This fitting joins a 4 mm oil tube to one barrel of a distributor and closes the barrel's top. Depths are from the barrel's top face. The barrel has a counterbore 11 mm across and 3 deep, whose mouth opens to 12.2 over the first millimetre, then an M10x1 thread to 12.5. An 8.5 x 1.5 O-ring must seal in the counterbore at 28 bar.

Exactly 11 mm down, a rubber stem 2.4 mm across presses up on the centre of your part and must shut the way out; when it drops, oil leaves past it. A fixed sleeve ends at 11.2.

The tube uses an M8x1 nut and a 60 degree cone to DIN 3854, with the tube's end 12.5 mm inside the port. The next barrel is 16 mm away. The fitter already carries a 10 mm spanner size for the supply fittings. Quantity: 60,000 a year.

Everything here is round except the spanner flats, so it is turned from free-cutting brass bar at both ends and the hexagon is milled.

The end of the shank is the valve seat: flat, 11 mm under the flange, with a 1.2 mm hole that the 2.4 mm stem covers by 0.6 all round. A 13.8 mm flange sets that depth and leaves 2.2 mm to the next one.

The thread's relief, 8.5 mm across and 2 long, is also the O-ring's neck. In the 11 mm counterbore it leaves 1.25 mm for a 1.5 mm cord, a 17% squeeze. The port's cone ends level with the top of this neck, so only the 4.1 mm tube socket weakens it. At 5 Nm the neck sees at most 5000 / 114 mm³ = 44 MPa of twist, besides the thread's pull, and R0.5 corners ease both.

The 10 mm hexagon shares the existing spanner size, at the price of a 1 mm wall outside the M8 thread.

CAD program (FreeCAD, mm):

```python
"""Outlet adapter. Origin under the flange. The rounded neck carries the O-ring, below the port's cone; the flat end is the valve's
outlet seat and the roof of the oil space, so that air leaves first."""

import math
import FreeCAD as App
import Part
from FreeCAD import Vector

HEIGHT = 75
TOP = 65
EDGE = 0.3
M10, M8, LEAD = 10, 8, 1
RELIEF, RELIEF_L, START = 1.5, 2, 0.7
OUTLET_TUBE = 4.1
TAP_DEPTH, CONE_DEPTH, TUBE_STOP = 7, 8.5, 12.5  # with room for the lead of the tap and for crimping the ferrule
SLOPE = math.tan(math.radians(30))
SEAL_LEAD = 1
HEX, HEX_RIM = 10, 0.1
ADAPTER_H, ADAPTER_FLANGE_D, ADAPTER_FLANGE_T = HEIGHT - TOP, 13.8, 2
ADAPTER_SHANK_L, SPIGOT_D, NECK_R, OUTLET_D = 11, 10.8, 0.5, 1.2


def revolved(points):
    """A solid about Z from the (x, z) corners of a closed profile."""
    corners = [Vector(x, 0, z) for x, z in points]
    face = Part.Face(Part.makePolygon(corners + corners[:1]))
    return face.revolve(Vector(0, 0, 0), Vector(0, 0, 1), 360)


def turned(outline):
    """A solid about Z from (diameter, z) corners."""
    return revolved([(0, outline[0][1]), *[(d / 2, z) for d, z in outline], (0, outline[-1][1])])


def hexagon(flats, z0, z1, chamfered):
    """A hexagon from z0 to z1, with a 30 degree chamfer at each height in chamfered."""
    r = flats / 2 / math.cos(math.radians(30))
    corners = [Vector(r * math.cos(math.radians(60 * i)), r * math.sin(math.radians(60 * i)), z0) for i in range(6)]
    part = Part.Face(Part.makePolygon(corners + corners[:1])).extrude(Vector(0, 0, z1 - z0))
    x = flats / 2 - HEX_RIM
    for z in chamfered:
        part = part.cut(revolved([(x, z), (x + 1, z - SLOPE), (x + 1, z + SLOPE)]))
    return part


def threaded_shank(thread, z0, z1):
    """Corners of a male thread from its chamfered start to the end of its relief."""
    return [(thread - 2 * START, z0), (thread, z0 + START), (thread, z1 - RELIEF_L), (thread - RELIEF, z1 - RELIEF_L), (thread - RELIEF, z1)]


def mouth(d, z, depth):
    """Corners of the 60 degree lead-in of a hole that opens upward at z."""
    return [(d + 2 * depth * SLOPE, z), (d, z - depth)]


def tube_port(thread, tube):
    """Countersink, thread, cone and tube socket under a face at z = 0."""
    core = thread - LEAD
    return turned([*mouth(thread, 0, EDGE), (thread, -TAP_DEPTH), (core, -TAP_DEPTH), (core, -CONE_DEPTH),
                   (tube, -CONE_DEPTH - (core - tube) / 2 / SLOPE), (tube, -TUBE_STOP)])


shank = turned([*threaded_shank(M10, -ADAPTER_SHANK_L, -SEAL_LEAD), (SPIGOT_D, -SEAL_LEAD), (SPIGOT_D, 0), (ADAPTER_FLANGE_D, 0),
                (ADAPTER_FLANGE_D, ADAPTER_FLANGE_T - EDGE), (ADAPTER_FLANGE_D - 2 * EDGE, ADAPTER_FLANGE_T)])
head = hexagon(HEX, ADAPTER_FLANGE_T, ADAPTER_H, [ADAPTER_H])
port = tube_port(M8, OUTLET_TUBE)

neck = [e for e in shank.Edges if isinstance(e.Curve, Part.Circle) and abs(e.Curve.Radius - (M10 - RELIEF) / 2) < 1e-4]
adapter = shank.makeFillet(NECK_R, neck)
adapter = adapter.fuse(head).removeSplitter()
adapter = adapter.cut(port.translated(Vector(0, 0, ADAPTER_H)))  # M8x1 for 4 mm tube
adapter = adapter.cut(Part.makeCylinder(OUTLET_D / 2, ADAPTER_SHANK_L + ADAPTER_H, Vector(0, 0, -ADAPTER_SHANK_L)))

result = adapter.removeSplitter()
Part.show(result)
```
